We need the bladed rotor of a 40 mm fan that moves 0.4 m³/min in free air at about 13,000 rpm. Zero is the outer face of the motor cup's floor, positive toward the inlet. Seen from the inlet it turns anticlockwise.

The steel cup is 22.4 across and reaches down to -12.3. It is fixed to a brass bushing on the axis, which this part must grip: 6.4 across from 0 to 1.5, then 7 across and knurled up to 3.3. The bushing's top must stay bare over 5.8 mm, for an anvil.

The duct's radius is 18.9 at -19.5 and 19.1 at 2.5. A guard lies across the inlet at 5.5. The driver board's top is at -16.2, with parts up to 2 mm high near the axis.

The rotor is balanced by adding putty in two planes, well apart. Air reaches 60 °C, and flammability is V-0. The yearly need is 100,000.

Flow sets the blades. Between a hub of radius 12.5 and tips at 18.4 lie 573 mm². The blades climb 14.4 mm in 62°, a lead of 84 mm, so 13,000 rpm sweeps 0.62 m³/min. With 30 percent taken off for slip, 0.43 is left, to be tested.

There are five blades. Each covers 62° of its 72°, so none overlaps the next and the mould opens along the axis without slides. The tips clear the duct by 0.6 to 0.8 mm.

The material is glass-filled PBT, V-0, stiff enough to hold that gap when warm, moulded round the bushing. Plastic laps over the bushing's edge and leaves 5.8 mm bare.

The hub's wall is about 1 mm thick round the cup, and its face ends at 4.5, 1 mm short of the guard. Ten pockets in that face, 2 mm deep, take putty in one plane. The hub reaches 1.2 mm past the cup's rim, and the groove there is the second plane.

The model, in FreeCAD:

```python
"""Impeller."""

import math

import FreeCAD as App
import Part
from FreeCAD import Vector

FAN_T = 28
WALL = 1.2
CUP_D = 22.4
BUSH_D, BUSH_H = 7, 3.3
BUSH_BODY_D, BUSH_BODY_H = 6.4, 1.5  # under the knurled flange
ANVIL_D = 5.8  # the hub leaves the bushing's end bare for the anvil
HUB_D, HUB_H, HUB_DRAFT, HUB_BOSS_R, TIP_R, BLADES = 25, 13.5, 0.32, 4.7, 18.4, 5
POCKETS, POCKET_R, POCKET_Z, RIB_T = 10, (4.9, 10.6), 2.5, 0.9  # for balancing putty; the second plane is the groove behind the cup's rim
BLADE = ((0, -12.2, 1.4), (21, -5.8, 2.2), (42, -1, 1.9), (62, 2.2, 1.2))  # angle, z, height from trailing to leading edge
HUB_TOP = BUSH_H + WALL
Z_AXIS = Vector(0, 0, 1)


def turned(*points):
    """A body of revolution about z, from its (radius, z) outline."""
    outline = [Vector(r, 0, z) for r, z in points]
    return Part.Face(Part.makePolygon(outline + outline[:1])).revolve(Vector(), Z_AXIS, 360)


def blade_loft(rows):
    """A helical body through radial sections, each given by its angle and its lowest and highest z."""
    root, tip = HUB_D / 2 - 0.7, TIP_R + 1
    sections = []
    for angle, low, high in rows:
        a = math.radians(angle)
        corners = [(root, low), (tip, low), (tip, high), (root, high), (root, low)]
        sections.append(Part.makePolygon([Vector(r * math.cos(a), r * math.sin(a), z) for r, z in corners]))
    return Part.makeLoft(sections, True, False, False, 8)


def under_blade():
    """The room under a blade, where the hub's draft runs the other way."""
    rows = [(angle, -HUB_H - 1, z) for angle, z, _ in BLADE]
    return blade_loft(rows).fuse(blade_loft([rows[-1], (rows[-1][0] + 6, -HUB_H - 1, -HUB_H - 0.5)]))


hub_r, cup_r, under = HUB_D / 2, CUP_D / 2, POCKET_Z - WALL
blade = blade_loft([(angle, z - h / 2, z + h / 2) for angle, z, h in BLADE])
widening = turned((0, -HUB_H), (hub_r + 0.05, -HUB_H), (hub_r + 0.05 + HUB_DRAFT, HUB_TOP), (0, HUB_TOP))
widening = under_blade().common(widening)

impeller = turned((0, -HUB_H), (hub_r, -HUB_H), (hub_r - HUB_DRAFT, HUB_TOP), (0, HUB_TOP))
impeller = impeller.makeFillet(1.5, [e for e in impeller.Edges if e.BoundBox.ZMin > HUB_TOP - 0.01])
for part in (widening, blade):
    for i in range(BLADES):
        impeller = impeller.fuse(part.rotated(Vector(), Z_AXIS, i * 360 / BLADES))
impeller = impeller.common(Part.makeCylinder(TIP_R, 2 * FAN_T, Vector(0, 0, -FAN_T)))

# room for the cup, the anvil and the bushing
impeller = impeller.cut(
    turned((0, -HUB_H), (cup_r + 0.25, -HUB_H), (cup_r + 0.08, under - 0.6), (cup_r - 0.5, under), (HUB_BOSS_R + 0.4, under), (HUB_BOSS_R, under - 0.4),
           (HUB_BOSS_R, 0), (ANVIL_D / 2, 0), (ANVIL_D / 2, HUB_TOP), (0, HUB_TOP))
)
bushing = Part.makeCylinder(BUSH_BODY_D / 2, BUSH_BODY_H).fuse(
    Part.makeCylinder(BUSH_D / 2, BUSH_H - BUSH_BODY_H, Vector(0, 0, BUSH_BODY_H))
)
impeller = impeller.cut(bushing)

floor = Vector(0, 0, POCKET_Z)
pockets = Part.makeCylinder(POCKET_R[1], HUB_TOP, floor).cut(Part.makeCylinder(POCKET_R[0], HUB_TOP, floor))
for i in range(POCKETS // 2):
    rib = Part.makeBox(HUB_D, RIB_T, HUB_TOP, Vector(-HUB_D / 2, -RIB_T / 2, POCKET_Z))
    pockets = pockets.cut(rib.rotated(Vector(), Z_AXIS, i * 360 / POCKETS))
for pocket in pockets.Solids:
    upright = [e for e in pocket.Edges if e.BoundBox.ZLength > 1]
    impeller = impeller.cut(pocket.makeFillet(0.5, upright))

result = impeller.removeSplitter()
Part.show(result)
```
